This case holds one AAA cell (9.8 to 10.5 mm across, 44.5 long at most) under a shaken toy, and a child must get it out with two fingers. From the cell's axis midway along the case, y along it with plus at −y and x toward the tail, two plate posts end 8 mm above at y ±15.5 and take 2 mm screws with heads 3.4 across and 1.4 high; the plus contact's tip stands at y −23.95; contact plates 6.1 wide, 0.3 (plus) and 0.15 thick, lie on 0.5 mm brass strips whose 4.4 mm blades leave both ends 1.8 below the axis, all pushed in from below. A swinging bar, 4.9 wide and 2.2 thick at its 4.5 mm pivot hole, turns at (9, 9.5) with its upper face 5.2 below the axis and reaches to x −7.4, held by a 2.6 mm screw. A cover seats 6 below the axis at the minus end, on a 2 mm screw at (6.8, 24.2), and two 1.3 mm leads are gripped 2.6 below the axis at (−8.5, 16.5) and (8.5, −6); 30,000 a year.

So many slots and catches in one piece call for an ABS moulding, open toward the floor. One slide draws the holes in the plus end. In the bar's pivot, the screw's lead-in starts at 2.45 mm, as wide as the bore below it: at 2.7 mm, the width that the usual 0.3 mm chamfer gives, it would be an undercut of 0.125 mm per side and trap the core pin.

- The trough is 10.8 mm wide for the 10.5 mm cell. Scoops 11 mm long in both walls let two fingers reach it.
- The screw heads sink into feet over the floor and end level with it, out of the cell's way.
- The terminal slots are open below, so terminals push straight in. Behind each inner plate is 0.2 mm of relief, so the cell presses it on the brass and not on the case.
- Two ribs stop the cell 44.8 mm from the plus contact, 0.3 past the longest, and save the minus spring from being crushed.
- Guides at the plus end, 4.8 mm apart, pass the pip but hold off a reversed cell.
- The front wall has a ramp, tooth and notch that latch the bar; the rear wall stops it when open.

The part in build123d (millimetres):

```python
"""Battery case. The cell's axis is y, plus toward -y; the trough is open toward -z."""

from math import radians, tan
from build123d import *

DRAFT = 1  # degrees, on moulded walls
RIB_DRAFT = 0.6  # on ribs and in narrow rooms
WALL = 1.2  # of the small mouldings
ROOT_R = 0.4  # in inside corners
LEAD_IN = 0.3  # chamfer at the mouth of a hole
LARGE_PILOT = 2.1
MEDIUM_PILOT, MEDIUM_CLEAR = 1.6, 2.4
PLATE_Z = 26
CASE_POST_Y = 15.5
CASE_POST_H = 4.5
CELL_L = 44.3
CELL_Z = 13.5
CASE_L, CASE_W, CASE_END_WALL = 54, 13.3, 1.4
CASE_FLOOR, CASE_LOW = 5.4, -6  # inside of the floor; lower edge of the ends
CASE_TOP = CASE_FLOOR + WALL
TROUGH_W = 10.8  # takes the largest AAA, 10.5 across
SIDE_LOW = -3.7  # lower edge of the side walls
SCOOP_Y, SCOOP_L, SCOOP_RUN, SCOOP_LOW = -15.2, 11, 1.8, 2  # finger cut-outs near the plus end
CORNER_W, CORNER_H = 2, 2.4  # the ends' lower rear corner is cut off
FOOT_D, FOOT_POCKET_D = 6.4, 4  # sinks the screw heads clear of the cell
FOOT_TOP = PLATE_Z - CASE_POST_H - CELL_Z
SLOT_W, SLOT_T, GUIDE_T, GUIDE_GAP, SLIT_W = 6.4, 0.95, 1.2, 4.8, 1.5  # terminal slots
SLOT_RELIEF = 0.2  # behind the inner terminals, so that the cell presses them on the outer ones and not on the case
SLOT_PLAY = 0.05  # on the cell's side of each terminal, at the slot's narrow end
STOP_TRAVEL, STOP_LOW = 0.5, -1  # two ribs stop the cell 0.3 past the longest AAA; they and the guides end above the leaf's wide fold
SLOT_BACK = CASE_L / 2 - CASE_END_WALL
TROUGH_END = SLOT_BACK - SLOT_T - GUIDE_T
LUG_FRONT, LUG_REAR, LUG_LEAN, LUG_R = -7.5, -3, 2.5, 1.6
LUG_HOLE_X, LUG_HOLE_Z, LUG_HOLE_D = -5.1, -4, 1.4
LUG_GROOVE_Y, LUG_GROOVE_W, LUG_GROOVE_DEPTH, LUG_GROOVE_LOW = -25.3, 1.2, 2.2, -2.4
END_HOLE_X, END_HOLE_Z, END_HOLE_D = 1.7, 1.8, 1
END_SEAM_X, END_SEAM_Z, END_SEAM_W, END_SEAM_H, END_SEAM_DEPTH = 0.3, 1.4, 0.5, 3.4, 0.3
CORING_X, CORING_Y, CORING_D, CORING_LOW = 4.9, 25.2, 1.4, (2.6, 0.6)  # lightens two corners
CAP_SCREW_X, CAP_SCREW_Y, CAP_BOSS_D = 6.8, 24.2, 4.6
CLIP_X, CLIP_Y, CLIP_LEAD_Z = 8.5, (16.5, -6), -2.6  # a notched rib on the front wall and one on the rear wall each grip a lead
RETAINER_X, RETAINER_Y, RETAINER_SEAT = 9, 9.5, -5.2  # its upper face passes the largest AAA, lying on the case's floor, by 0.1
RETAINER_W = 4.9
RETAINER_T = 1.3
RETAINER_TAIL = 10
RETAINER_HUB_H = 0.9
PIVOT_SEAT = RETAINER_SEAT + RETAINER_HUB_H
PIVOT_BOSS_D, PIVOT_CORE_D, PIVOT_CORE_LOW = 6.2, 3.6, 2.2
SPIGOT_D = 4.3
SPIGOT_BORE = 2.45
SPIGOT_END_PLAY = 0.1
LATCH_PRESS, LATCH_PLAY = 0.5, 0.1  # the notch springs the bar's tip down so far, and is so much wider at either side
LATCH_TOOTH, LATCH_LAND, LATCH_RAMP = 0.5, 0.6, 3  # a side push of about 5 N clicks the tip over the tooth
LATCH_STOP_L, LATCH_STOP_LOW = 2.4, -7  # a lug on the front wall stops the bar shut
TAIL_STOP_NEAR, TAIL_STOP_FAR = 3.6, 11.5  # from the pivot: the rear wall is drawn down along the whole tail, and stops it open
BLADE_T = 0.5
BLADE_W = 4.4
BLADE_Z = -1.8
BLADE_TOE = 0.8  # its leg reaches this far past the inner terminal, into a groove of its own
LAND_W = 7
TERMINAL_PLAY = 0.15  # at either edge in the slots
CONTACT_T = 0.3
BUMP_H = 0.85
HOOK_W = 2.4
HOOK_R = 0.4
HOOK_Z = BLADE_Z - LAND_W / 2 - HOOK_R
LEAF_T = 0.15
CONTACT_BACK = SLOT_BACK - BLADE_T  # the inner terminals lie on the outer ones
PIP_Y = -(CONTACT_BACK - CONTACT_T - BUMP_H)
LEAD_D = 1.3
LEAD_GRIP = 0.1
UP = (Align.CENTER, Align.CENTER, Align.MIN)
DOWN = (Align.CENTER, Align.CENTER, Align.MAX)


def pair(x, y):
    """A place on the left side and its twin on the right."""
    return [(x, -y), (x, y)]


def lean(height, angle=DRAFT):
    return height * tan(radians(angle))


def post(d, height, angle=DRAFT):
    """A drafted round post, d across at its root on z = 0; a negative height hangs down."""
    way = Plane.XY if height > 0 else Plane.XY.rotated((180, 0, 0))
    return Solid.make_cone(d / 2, d / 2 - lean(abs(height), angle), abs(height), way)


def mouth(d, way):
    """The lead-in of a hole of diameter d that starts on z = 0 and runs up (1) or down (-1)."""
    return post(d + 2 * LEAD_IN, way * 2 * LEAD_IN, 45)


def block(x0, x1, y0, y1, root, tip, angle=RIB_DRAFT):
    """A drafted block with these edges at the height root, narrowing toward the height tip; a negative angle widens it."""
    with BuildPart() as part:
        for z, less in ((root, 0), (tip, lean(abs(tip - root), angle))):
            with BuildSketch(Plane.XY.offset(z)):
                with Locations(((x0 + x1) / 2, (y0 + y1) / 2)):
                    Rectangle(abs(x1 - x0) - 2 * less, abs(y1 - y0) - 2 * less)
        loft(ruled=True)
    return part.part


def lug_slope():
    """What lies in front of the plus end's lug, whose face leans back toward the floor."""
    with BuildPart() as slope:
        with BuildSketch(Plane.XZ.offset(TROUGH_END - 1)):
            Polygon((LUG_FRONT - 3, CASE_LOW), (LUG_FRONT + lean(CASE_TOP - CASE_LOW, LUG_LEAN), CASE_LOW), (LUG_FRONT, CASE_TOP), (LUG_FRONT - 3, CASE_TOP), align=None)
        extrude(amount=CASE_L / 2)
    return slope.part


def case_corings():
    """Open to the top: the groove in the plus end's lug, a blind hole in two corners and one in the retainer's boss."""
    with BuildPart() as corings:
        add(block(LUG_FRONT - 2, LUG_FRONT + LUG_GROOVE_DEPTH, LUG_GROOVE_Y - LUG_GROOVE_W / 2, LUG_GROOVE_Y + LUG_GROOVE_W / 2, CASE_TOP, LUG_GROOVE_LOW))
        add(lug_slope(), mode=Mode.SUBTRACT)
        for way, low in zip((-1, 1), CORING_LOW):
            with Locations((-way * CORING_X, way * CORING_Y, CASE_TOP)):
                add(post(CORING_D, low - CASE_TOP))
        with Locations((RETAINER_X, RETAINER_Y, CASE_TOP)):
            add(post(PIVOT_CORE_D, PIVOT_CORE_LOW - CASE_TOP))
    return corings.part


def retainer_catches():
    """The side walls drawn down beside the retainer: in front a ramp, tooth, notch and stop for its tip, behind a stop for its tail."""
    near, far = (RETAINER_Y + way * (RETAINER_W / 2 + LATCH_PLAY) for way in (-1, 1))
    notch = RETAINER_SEAT - LATCH_PRESS
    tooth, crest = notch - LATCH_TOOTH, near - LATCH_TOOTH
    with BuildPart() as catches:
        with BuildSketch(Plane.YZ.offset(-CASE_W / 2)):
            ramp = crest - LATCH_LAND - LATCH_RAMP
            Polygon((ramp - LEAD_IN, SIDE_LOW), (ramp, RETAINER_SEAT + LEAD_IN), (crest - LATCH_LAND, tooth), (crest, tooth), (near, notch), (far, notch), (far, LATCH_STOP_LOW),
                    (far + LATCH_STOP_L, LATCH_STOP_LOW), (far + LATCH_STOP_L + LEAD_IN, SIDE_LOW), align=None)
        extrude(amount=CASE_W / 2, dir=(1, 0, 0))
        add(block(0, CASE_W, RETAINER_Y + TAIL_STOP_NEAR, RETAINER_Y + TAIL_STOP_FAR, SIDE_LOW, LATCH_STOP_LOW))
        add(block(0, CASE_W, RETAINER_Y + RETAINER_TAIL, CAP_SCREW_Y - CAP_BOSS_D / 4, SIDE_LOW, CASE_LOW))  # ties that stop to the terminal cover's boss
        add(block(-CASE_W / 2, CASE_W / 2, -CASE_L / 2, CASE_L / 2, CASE_TOP, LATCH_STOP_LOW), mode=Mode.INTERSECT)
    return catches.part


def lead_clip(way, y):
    """A rib on the front (-1) or rear (1) wall, with a notch that is open toward the floor."""
    half, low = (LEAD_D - LEAD_GRIP) / 2, CLIP_LEAD_Z - 1.5 * LEAD_D
    with BuildPart() as clip:
        add(block(way * (CASE_W - WALL) / 2, way * (CLIP_X + half + WALL), y - WALL / 2, y + WALL / 2, CASE_TOP, low))
        with BuildSketch(Plane.XZ.offset(-y)):
            with Locations((way * CLIP_X, 0)):
                side = [(half, CLIP_LEAD_Z + LEAD_D / 2), (half, low + LEAD_IN), (half + LEAD_IN, low)]
                Polygon(*[(-x, z) for x, z in side], *reversed(side), align=None)
        extrude(amount=WALL, both=True, mode=Mode.SUBTRACT)
    return clip.part


def case_end_marks():
    """The two holes and the seam in the plus end, all drawn along -y."""
    with BuildPart() as marks:
        with Locations(Plane.XZ.offset(CASE_L / 2)):
            with Locations((LUG_HOLE_X, LUG_HOLE_Z)):
                Cylinder(LUG_HOLE_D / 2, 2 * LUG_HOLE_D, align=DOWN)
            with Locations((END_HOLE_X, END_HOLE_Z)):
                Cylinder(END_HOLE_D / 2, CASE_END_WALL, align=DOWN)
            with Locations((END_SEAM_X, END_SEAM_Z)):
                Box(END_SEAM_W, END_SEAM_H, END_SEAM_DEPTH, align=DOWN)
    return marks.part


end = CASE_L / 2
with BuildPart() as case:
    add(block(-CASE_W / 2, CASE_W / 2, -end, end, CASE_TOP, CASE_LOW))
    with BuildSketch(Plane.YZ):  # the side walls are lower than the ends, and scooped for the fingers
        near, far, wall_end = SCOOP_Y - SCOOP_L / 2, SCOOP_Y + SCOOP_L / 2, TROUGH_END - WALL
        Polygon((near - SCOOP_RUN - 0.2, CASE_LOW), (wall_end + 0.2, CASE_LOW), (wall_end, SIDE_LOW), (far + SCOOP_RUN, SIDE_LOW), (far, SCOOP_LOW), (near, SCOOP_LOW), (near - SCOOP_RUN, SIDE_LOW), align=None)
    extrude(amount=CASE_W, both=True, mode=Mode.SUBTRACT)
    with BuildSketch(Plane.XZ):
        Polygon((CASE_W / 2 - CORNER_W, CASE_LOW), (CASE_W / 2, CASE_LOW), (CASE_W / 2, CASE_LOW + CORNER_H), align=None)
    extrude(amount=end, both=True, mode=Mode.SUBTRACT)
    with Locations((-SLOT_W / 2, -TROUGH_END + 2 * WALL, SIDE_LOW)):  # at the plus end the rounded lug forms the corner
        Box(CASE_W, CASE_W, CASE_W, align=Align.MAX, mode=Mode.SUBTRACT)
    add(retainer_catches())
    for way, y in zip((-1, 1), CLIP_Y):
        add(lead_clip(way, y))
    with Locations(*[(x, y, CASE_TOP) for x, y in pair(0, CASE_POST_Y)]):
        add(post(FOOT_D, FOOT_TOP - CASE_TOP))
    trough = block(-TROUGH_W / 2, TROUGH_W / 2, -TROUGH_END, TROUGH_END, CASE_FLOOR, LATCH_STOP_LOW, -RIB_DRAFT)
    add(trough.fillet(2 * ROOT_R, trough.edges().group_by(Axis.Z)[-1].filter_by(Axis.Y)), mode=Mode.SUBTRACT)
    plus_lug = block(LUG_FRONT, LUG_REAR, -end, -TROUGH_END, CASE_TOP, CASE_LOW) - lug_slope()
    add(plus_lug.fillet(LUG_R, plus_lug.edges().filter_by(Axis.Y).group_by(Axis.Z)[0]))
    with Locations((CAP_SCREW_X, CAP_SCREW_Y, CASE_TOP)):
        add(post(CAP_BOSS_D, CASE_LOW - CASE_TOP, RIB_DRAFT))
    with Locations((RETAINER_X, RETAINER_Y, CASE_TOP)):
        add(post(PIVOT_BOSS_D, PIVOT_SEAT - CASE_TOP, RIB_DRAFT))
    spigot_l = RETAINER_HUB_H + RETAINER_T + SPIGOT_END_PLAY
    with Locations((RETAINER_X, RETAINER_Y, PIVOT_SEAT)):
        Cylinder(SPIGOT_D / 2, spigot_l, align=DOWN)
        Cylinder(SPIGOT_BORE / 2, spigot_l, align=DOWN, mode=Mode.SUBTRACT)
    for way, strip in ((-1, CONTACT_T), (1, LEAF_T)):
        for x0, x1, y0, y1, top in (
            (-SLOT_W / 2, SLOT_W / 2, CONTACT_BACK - strip - SLOT_PLAY, CONTACT_BACK + SLOT_RELIEF, CASE_FLOOR),  # slot of the inner terminal
            (-SLOT_W / 2, SLOT_W / 2 + BLADE_TOE, CONTACT_BACK - SLOT_PLAY, SLOT_BACK, BLADE_Z + LAND_W / 2),  # recess of the outer one
            (-SLOT_W / 2, SLIT_W - SLOT_W / 2, CONTACT_BACK, end + 1, BLADE_Z + BLADE_W / 2),  # slit for its blade
            (-GUIDE_GAP / 2, GUIDE_GAP / 2, TROUGH_END - 1, CONTACT_BACK, CASE_FLOOR),  # pip or leaf passes between the guides; a reversed cell makes no contact
        ):
            add(block(x0, x1, way * y0, way * y1, top, CASE_LOW, -RIB_DRAFT), mode=Mode.SUBTRACT)
    add(block(-SLOT_W / 2 - TERMINAL_PLAY, SLOT_W / 2 + TERMINAL_PLAY, TROUGH_END - 1, CONTACT_BACK, STOP_LOW, CASE_LOW, -RIB_DRAFT), mode=Mode.SUBTRACT)  # room for the leaf's fold
    for way in (-1, 1):  # stops for the cell, on both sides of the leaf
        add(block(way * GUIDE_GAP / 2, way * (GUIDE_GAP / 2 + WALL), PIP_Y + CELL_L + STOP_TRAVEL, TROUGH_END + GUIDE_T / 2, CASE_FLOOR, STOP_LOW))
    add(block(-SLOT_W / 2 + SLIT_W / 2, HOOK_W / 2 + 0.2, -end - 1, -CONTACT_BACK, HOOK_Z + 0.1, CASE_LOW, -RIB_DRAFT), mode=Mode.SUBTRACT)  # notch for the plus terminal's bent edge
    add(case_corings(), mode=Mode.SUBTRACT)
    add(case_end_marks(), mode=Mode.SUBTRACT)
    with Locations(*[(x, y, CASE_FLOOR) for x, y in pair(0, CASE_POST_Y)]):
        Cylinder(FOOT_POCKET_D / 2, FOOT_TOP - WALL - CASE_FLOOR, align=UP, mode=Mode.SUBTRACT)
        Hole(MEDIUM_CLEAR / 2)
    for place, d, mouth_d in (
        ((RETAINER_X, RETAINER_Y, PIVOT_SEAT), LARGE_PILOT, SPIGOT_BORE - 2 * LEAD_IN),  # its lead-in starts as wide as the spigot's bore, so that the core pin draws
        ((CAP_SCREW_X, CAP_SCREW_Y, CASE_LOW), MEDIUM_PILOT, MEDIUM_PILOT),
    ):
        with Locations(place):
            add(post(d, CASE_TOP - CASE_LOW + 1, RIB_DRAFT), mode=Mode.SUBTRACT)
            add(mouth(mouth_d, 1), mode=Mode.SUBTRACT)

result = case.part
```
